- Closes the underside of a robot's nose, above the slot through which a safety scanner looks out.
- Datum: centreline, at the front face of the front bulkheads, level with the nose's lower edge.
- The nose's inner face is an arc of radius 363 mm with its crown 190 mm ahead. The side covers' inner faces are 247 mm out.
- The nose has four screw points, 3 mm up: 144 mm ahead and 150 mm out, and 171 mm ahead and 70 mm out.
- Two chassis walls, with outer faces 88 mm out, pass through this level as far as 71 mm ahead. Further forward their edges are 7 mm up.
- The scanner's head, 102 mm across and 136 mm ahead, ends 1 mm below the datum.
- A 66 mm loudspeaker sits on the right wall, 99 mm ahead and 68 mm up, facing outward. It must be heard.
- Visible in the slot. Indoors, 20 a year.

With only 1 mm above the scanner's head, nothing may hang down over it. A flat plate does that best: 3 mm 5052, laser-cut, with no bends. Its thickness fills the step up to the screw points, so its underside lies level with the nose's edge.

The front edge follows the nose's arc with about 1.2 mm of clearance, so the plate drops in without trimming. It is 474 mm wide, 10 mm short of each side cover, and ends 2 mm ahead of the bulkheads.

A cut-out 182 mm wide, open at the back, lets the chassis walls through with 3 mm at each side and 2 mm in front. Four 4.5 mm holes meet the screw points, where the screw heads hang down clear of the scanner.

The loudspeaker plays into a closed nose, so five slots of 40 × 6 mm beside the right wall let the sound down into the scanner's slot and out. Black powder coat covers the face that people see.

The model, in CadQuery:

```python
"""Slot ceiling, in its place on the robot: ahead is -x, right is +y, and the brief's datum lies at (-144, 0, 225)."""

import math
import cadquery as cq

CLEAR = {3: 3.4, 4: 4.5, 5: 5.5, 6: 6.6, 8: 9}  # ISO 273 medium
SKIN_T = 3
SKIN_Y = 240
SLOT_Z = (177, 225)
BARREL_R, BARREL_Z, BARREL_HALF, BARREL_RIM = 460, 197, 239, 10
NOSE_ROWS = ((210, 338, 0), (305, 336, 0), (405, 328, 0))  # height, reach of the nose, lead of its edge on the side cover
WALL_Y = 84
WALL_T = 4
WALL_OUT = WALL_Y + WALL_T
THROAT_X = -215
BULK_X = 139
BULK_T = 10
BULK_OUT = BULK_X + BULK_T / 2
CARRIER_T = 3
CEILING_BOSSES = [(-288, -150), (-315, -70), (-315, 70), (-288, 150)]
SPEAKER_AT = (-243, 293)


def level(z):
    return cq.Workplane("XY", origin=(0, 0, z))


def arc_radius(rise, half, flat=0):
    """Of an arc that runs out into a straight of that length at each end."""
    return (half**2 + rise**2 - flat**2) / (2 * rise)


def barrel(z):
    """Half length of the side covers, over their rim."""
    return BARREL_HALF + BARREL_RIM - BARREL_R + math.sqrt(BARREL_R**2 - (z - BARREL_Z) ** 2)


def slot_plate(plane, z, reach, lead, back):
    """Outline of the plates over and under the scanner's slot."""
    wall, half = SKIN_T + 1.2, SKIN_Y - 3
    radius = arc_radius(reach - barrel(z) - lead, SKIN_Y)
    x = radius - reach - math.sqrt((radius - wall) ** 2 - half**2)
    return (
        plane.moveTo(x, -half)
        .threePointArc((wall - reach, 0), (x, half))
        .lineTo(back, half)
        .lineTo(back, -half)
        .close()
    )


part = slot_plate(
    level(SLOT_Z[1]), SLOT_Z[1] + 3, NOSE_ROWS[0][1] - 0.5, 0, -BULK_OUT - 2
).extrude(CARRIER_T)

throat = (
    level(SLOT_Z[1])
    .center(THROAT_X + 48, 0)
    .rect(100, 2 * WALL_OUT + 6)
    .extrude(CARRIER_T)
    .edges("|Z")
    .fillet(4)
)
screws = level(SLOT_Z[1]).pushPoints(CEILING_BOSSES).circle(CLEAR[4] / 2).extrude(CARRIER_T)
# lets the loudspeaker out
speaker = (
    level(SLOT_Z[1])
    .center(SPEAKER_AT[0], 122)
    .rarray(12, 1, 5, 1)
    .slot2D(40, 6, 90)
    .extrude(CARRIER_T)
)

result = part.cut(throat).cut(screws).cut(speaker)
```
